This lid closes a pool robot's dry motor box and carries its pump motor. Datum: pool floor, robot's middle; x right, y forward, z up, in mm.
- Box: top face z 97.5, with an O-ring in it; opening 191 × 71.5 about y −86.5. Screws, 3.9: x 0/±43/±86 at y −132.4/−40.5, and x ±105.7 at y −86.5.
- Pump motor: 56 diameter, upright at x 0, y −85; feet 3 thick, with their upper face at z 97.5; top at z 156.6, 18 pilot 3.2 high. Screws x ±37, y −99/−71. 0.76 kg, 0.55 N m peak.
- Its 8 shaft leaves upward through an 8 × 22 × 7 lip seal. The propeller starts at z 184.
- Filter well: floor at z 113, with a 65.4 hole round the pump. Near its floor it ends at y −85, except for a round bay of 48 radius about the pump; the socket stands behind it.
- Power socket: M16 with a face seal, at x 72, y −105.5, reaching 11 below its seat. The gearbox beneath tops out at z 86.5, and the lead needs room.
- Light pipe: 10 shank, its 15 flange welded to the lid's top face, x −53, y −70.
- IP68 in 3 m of water.
- 40,000 a year.

The pump motor stands above the box's top face, so the cover rises round it in a dome. That dome is 65.4 mm across at its foot and tapers by 1° a side. It passes the well's hole and leaves 0.5 mm round the motor near its top. PC-ABS is injection moulded at 3.2 mm, in a straight pull.

Shaft and seal must share one axis. The motor's pilot enters an 18.06 mm bore, and the seal sits right above it in a 21.97 mm seat. Both are bored in one set-up after moulding, because draft would spoil them.

The plate is flat where it meets the O-ring. Twelve screw holes, 43 mm apart on the long sides, keep it down. A rim 5 mm deep and 2 mm thick drops into the box with 0.3 mm of clearance and places the cover. Two ribs stiffen the plate beside the dome.

The socket stands on a turret 18 mm above the plate. Its lower end is then 21 mm above the gearbox, enough for terminals and lead.

CAD program (CadQuery, mm):

```python
"""Motor cover."""

import cadquery as cq

SIDES = (-1, 1)
DRAFT = 1.0
RIB_DRAFT, PIN_DRAFT = 0.6, 0.55
PUMP_Y = -85
BLOCK_X = 98.7
BLOCK_BACK = -125.4
BLOCK_FRONT = -47.5
BLOCK_TOP = 97.5
BLOCK_WALL = 3.2
BLOCK_SCREW_PITCH, BLOCK_SCREW_OUT = 43, 7  # five screws on each long side and one at each end keep the cover flat on its O-ring
BLOCK_SCREWS = [(k * BLOCK_SCREW_PITCH, y) for y in (BLOCK_BACK - BLOCK_SCREW_OUT, BLOCK_FRONT + BLOCK_SCREW_OUT) for k in range(-2, 3)]
BLOCK_SCREWS += [(s * (BLOCK_X + BLOCK_SCREW_OUT), (BLOCK_BACK + BLOCK_FRONT) / 2) for s in SIDES]
BLOCK_R = 10.5
BEARING_D = 22
BEARING_W = 7
SEAT_D = BEARING_D - 0.03
PUMP_MOTOR_D = 56
PUMP_PILOT_D = 18
DOME_TOP = 157
PILOT_BORE, PUMP_SEAT_TOP = PUMP_PILOT_D + 0.06, DOME_TOP + BLOCK_WALL + BEARING_W + 1
PUMP_FEET = [(s * 37, PUMP_Y + e * 14) for s in SIDES for e in SIDES]
SOCKET_AT, SOCKET_D, WINDOW_AT = (72, -105.5), 16, (-53, -70)
TURRET_D, SOCKET_Z = 33.4, BLOCK_TOP + BLOCK_WALL + 18  # the socket stands high, so that its terminals and lead clear the gearbox
BIG_HOLE, BIG_PILOT, BIG_BOSS = 4.3, 3.1, 8.4


def posts(d, z0, z1, points, draft=0):
    """Round bosses or holes of diameter d at z0; they narrow by draft toward z1."""
    return cq.Workplane("XY", origin=(0, 0, z0)).pushPoints(points).circle(d / 2).extrude(z1 - z0, taper=draft)


def block_plan(z0, z1, inset=0, draft=0):
    """The rounded outline of the block, set in by inset at z0; its walls lean in by draft toward z1."""
    outline = (
        cq.Sketch()
        .rect(2 * (BLOCK_X - inset), BLOCK_FRONT - BLOCK_BACK - 2 * inset)
        .vertices()
        .fillet(BLOCK_R - inset)
    )
    return (
        cq.Workplane("XY", origin=(0, (BLOCK_BACK + BLOCK_FRONT) / 2, z0))
        .placeSketch(outline)
        .extrude(z1 - z0, taper=draft)
    )


def block_flange(z0, z1):
    lugs = (
        cq.Workplane("XY", origin=(0, 0, z0))
        .pushPoints(BLOCK_SCREWS)
        .rect(BIG_BOSS + 1, BIG_BOSS + 1)
        .extrude(z1 - z0)
        .edges("|Z")
        .fillet(2.5)
    )
    return block_plan(z0, z1, -4).union(lugs)


def dome(inset=0):
    return posts(PUMP_MOTOR_D + 9.4 - 2 * inset, BLOCK_TOP, DOME_TOP + BLOCK_WALL - inset, [(0, PUMP_Y)], DRAFT)


def turret(inset=0):
    return posts(TURRET_D - 2 * inset, BLOCK_TOP, SOCKET_Z - inset, [SOCKET_AT], DRAFT)


def pump_bore():
    """The bore for the pump motor's pilot and the seat of its seal, which are bored in one set-up."""
    spigot, seat, floor = PILOT_BORE / 2, SEAT_D / 2, DOME_TOP + BLOCK_WALL
    return (
        cq.Workplane("XZ", origin=(0, PUMP_Y, 0))
        .polyline([(0, DOME_TOP), (spigot + 0.4, DOME_TOP), (spigot, DOME_TOP + 0.4), (spigot, floor), (seat, floor),
                   (seat, PUMP_SEAT_TOP - 1), (seat + 0.5, PUMP_SEAT_TOP), (0, PUMP_SEAT_TOP)])
        .close()
        .revolve(360, (0, 0, 0), (0, 1, 0))
    )


top = BLOCK_TOP + BLOCK_WALL
ribs = (
    cq.Workplane("XY", origin=(0, 0, top))
    .pushPoints([(s * 47, -99) for s in SIDES])
    .rect(2, 42)
    .extrude(6, taper=DRAFT)
)

result = (
    block_flange(BLOCK_TOP, top)
    .union(block_plan(BLOCK_TOP, BLOCK_TOP - 5, BLOCK_WALL + 0.3, 3))
    .cut(block_plan(BLOCK_TOP, BLOCK_TOP - 5, BLOCK_WALL + 2.3, -DRAFT))
    .union(dome())
    .union(turret())
    .union(posts(BEARING_D + 6, DOME_TOP + BLOCK_WALL, PUMP_SEAT_TOP, [(0, PUMP_Y)], DRAFT))
    .union(posts(BIG_BOSS, top, BLOCK_TOP + 13, PUMP_FEET, RIB_DRAFT))
    .union(ribs)
    .cut(dome(BLOCK_WALL))
    .cut(turret(BLOCK_WALL))
    .cut(posts(BIG_PILOT, BLOCK_TOP, BLOCK_TOP + 10.8, PUMP_FEET, PIN_DRAFT))
    .cut(pump_bore())
    .cut(posts(BIG_HOLE, BLOCK_TOP, top, BLOCK_SCREWS))
    .cut(posts(SOCKET_D + 0.3, BLOCK_TOP, SOCKET_Z, [SOCKET_AT]))
    .cut(posts(10.1, BLOCK_TOP, top, [WINDOW_AT]))
)
```
